At each end of its stroke a swivel drive is stopped by this lever, which swings with the shaft between two stops. Datum: shaft axis, x along the lever, z from the shaft's shoulder.

- Shaft: 3 mm square, its corners turned to Ø3.9, with R0.2 at the shoulder. The corner opposite the lever is cut back to 1.68 from the axis. No play allowed.
- An adapter bears on the lever at z 3, Ø5.8.
- At contact a stop lies 45° to either side of x. Its block is 4.2 wide, with a rounded inner end at R3.3.
- Each stop's screw head, 3.2 across flats, meets the lever 8 mm out along the stop's line, centred at z 1.5. Its face is parallel to that line and 3.4 mm off it.
- A soft pad 1.2 mm thick, moulded on later, covers the striking faces and must not slip off.
- Surrounding ring: R10.8.
- Load: 0.5 N m at every stroke, both ways; 0.7 peak.
- 5,000 a year.

Bending at the neck governs. A blow of 0.5 N m is 62.5 N at 8 mm, at 45° to the lever, so 44 N across it. Where the straight neck begins, 3.76 mm out, 500 − 44 × 3.76 = 335 N mm remain, and a section 2.6 wide and 3 thick sees 335 / 3.38 = 99 MPa. The blow also pulls along the lever with 44 N, which adds 44 / 7.8 = 6 MPa and makes 105. The R2 blend into the hub keeps the notch mild, since every stroke reverses the load.

The stops' blocks leave little room, so the hub is Ø6 and clears them by 0.3 mm. The head is a wedge with its flanks at 45°, parallel to the screw faces, so the pads are struck flat. It ends at R10.4. A 1.2 mm hole through it lets the pad material lock.

I mould it in 16MnCr5 by metal injection, since milling this outline would take machine time on each of 5,000 a year. The square is broached afterwards to 2.97, which is 0.03 tight, with one corner left full as a key and a small lead-in that clears the shaft's root radius.

The model, in FreeCAD:

```python
"""Stop lever."""

import math
import FreeCAD as App
import Part
from FreeCAD import Vector

EDGE = 0.2  # broken edges
PLAY = 0.04
DRAFT = 0.6  # degrees, on mouldings
SQUARE_ROOT = 0.2
KEY_CORNER, KEY_ANGLE = 1.68, 315  # one corner of the square is cut back: lever and adapter go on one way only
SQUARE_TIGHT = 2.97
SQUARE_PILOT = 3.1
SQUARE_CORNER = 2.02
LEVER_ANGLE, LEVER_T, LEVER_HUB, LEVER_NECK, LEVER_R, LEVER_FILLET = 135, 3, 6, 2.6, 10.4, 0.5
LEVER_ROOT = 2  # blends the neck into the hub, where the blows bend it both ways
BUFFER_T = 1.2
BUFFER_KEY_D = 1.2
BUFFER_KEY_R = 8.6
STOP_W = 4.2
ADJUSTER_GAP = 0.2
STOP_LEAD = 45  # degrees from the lever to a stop that it touches
ADJUSTER_HEAD = 1.1
STOP_TOUCH = STOP_W / 2 + ADJUSTER_GAP + ADJUSTER_HEAD


def polar(radius, angle):
    return Vector(radius * math.cos(math.radians(angle)), radius * math.sin(math.radians(angle)), 0)


def keyed_square(across, margin=0, z=0):
    """Outline of a broached hole for the shaft's square, with one corner left full, and a margin all round."""
    corners = []
    for angle in range(45, 360, 90):
        reach = (KEY_CORNER + PLAY if angle == KEY_ANGLE else SQUARE_CORNER) + margin
        half = (across + 2 * margin) / math.sqrt(2) - reach
        turn = App.Rotation(Vector(0, 0, 1), angle - LEVER_ANGLE)
        corners += [turn.multVec(Vector(reach, side * half, z)) for side in (-1, 1)]
    return Part.makePolygon(corners + corners[:1])


def lever_outline(distance, radius, inset=0, z=0):
    """Hub, neck and a wedge on +x, whose flanks stand square to the adjusters, that far from the middle of each stop."""
    lead = math.radians(STOP_LEAD)

    # centres of the fillets on the +y side
    along = math.sqrt((radius - EDGE) ** 2 - (distance + EDGE) ** 2)
    tip = polar(along, STOP_LEAD) + polar(distance + EDGE, STOP_LEAD - 90)
    neck_y = LEVER_NECK / 2 + LEVER_FILLET
    neck = Vector((distance - LEVER_FILLET + neck_y * math.cos(lead)) / math.sin(lead), neck_y, 0)
    root_y = LEVER_NECK / 2 + LEVER_ROOT
    root = Vector(math.sqrt((LEVER_HUB / 2 + LEVER_ROOT) ** 2 - root_y ** 2), root_y, 0)
    tip_angle = math.degrees(math.atan2(tip.y, tip.x))
    root_angle = math.degrees(math.atan2(root.y, root.x))

    # centre, radius, start and end angle of each arc
    upper = [
        (tip, EDGE - inset, tip_angle, STOP_LEAD + 90),
        (neck, LEVER_FILLET + inset, STOP_LEAD - 90, -90),
        (root, LEVER_ROOT + inset, -90, root_angle - 180),
    ]
    lower = [(Vector(c.x, -c.y, 0), r, -end, -start) for c, r, start, end in reversed(upper)]
    arcs = [(Vector(), radius - inset, -tip_angle, tip_angle)] + upper
    arcs += [(Vector(), LEVER_HUB / 2 - inset, root_angle, 360 - root_angle)] + lower

    edges = []
    last = None
    for centre, r, start, end in arcs:
        a, b, c = [centre + polar(r, angle) + Vector(0, 0, z) for angle in (start, (start + end) / 2, end)]
        if last is not None and (a - last).Length > 1e-5:
            edges.append(Part.LineSegment(last, a).toShape())
        edges.append(Part.Arc(a, b, c).toShape())
        last = c
    return Part.Wire(edges)


def lever_blank():
    """The lever as moulded, with the broach's pilot, a lead-in that clears the square's root, and a hole that keys the buffer."""
    distance = STOP_TOUCH + BUFFER_T
    inset = LEVER_T * math.tan(math.radians(DRAFT))
    blank = Part.makeLoft(
        [lever_outline(distance, LEVER_R), lever_outline(distance, LEVER_R, inset, LEVER_T)], True, True
    )
    pilot = Part.makeCylinder(SQUARE_PILOT / 2, LEVER_T + 2, Vector(0, 0, -1))
    lead_in = Part.makeLoft(
        [keyed_square(SQUARE_TIGHT, SQUARE_ROOT), keyed_square(SQUARE_TIGHT, z=SQUARE_ROOT)], True, True
    )
    key = Part.makeCylinder(BUFFER_KEY_D / 2, LEVER_T + 2, Vector(BUFFER_KEY_R, 0, -1))
    return blank.cut(pilot).cut(lead_in).cut(key)


square = Part.Face(keyed_square(SQUARE_TIGHT)).extrude(Vector(0, 0, LEVER_T))
lever = lever_blank().cut(square).removeSplitter()

result = lever
Part.show(result)
```
